Something has to keep a ball bearing in its seat near the front end of a robot's forearm. The bearing is 65 mm outside, 50 mm bore and 7 mm wide, and its seat is just as deep, so its outer ring lies level with the surrounding face. That face is the floor of an 83 mm round bay and has four M4 threads on a 74 mm circle. A collar 55 mm across turns with the inner ring and stands 3 mm out of the seat, at up to 1,670 rpm. The bearing locates a shaft group of about 4 kg along its axis, in any position of the arm. The yearly number is 1,200.

The load is small: 4 kg weighs about 40 N, shared by four screws. A flat ring of 2 mm mild steel is enough. Laser cutting gives its outline and holes in one step, without a press tool that 1,200 a year would hardly repay. Zinc plating keeps rust out of the bearing.

The 82.6 mm outside drops into the 83 mm bay with 0.2 mm all round, so the ring centres itself before the screws go in. Its 61 mm bore overlaps the bearing by 2 mm on each side. That catches the outer ring but leaves 3 mm round the turning collar. Four 4.5 mm holes on the 74 mm circle take M4 screws, with about 2 mm of metal left outside them.

The model, in CadQuery:

```python
"""Bearing retainer."""

import cadquery as cq

CLEARANCE = {3: 3.4, 4: 4.5, 5: 5.5, 6: 6.6, 8: 9, 10: 11, 12: 13.5, 16: 17.5, 20: 22}
RETAINER, RETAINER_PCD = (61, 82.6, 2), 74

bore, outside, thick = RETAINER
result = (
    cq.Workplane("XY")
    .circle(outside / 2)
    .circle(bore / 2)
    .extrude(thick)
    .faces(">Z")
    .workplane(origin=(0, 0, thick))
    .polarArray(RETAINER_PCD / 2, 0, 360, 4)
    .hole(CLEARANCE[4])
)
```
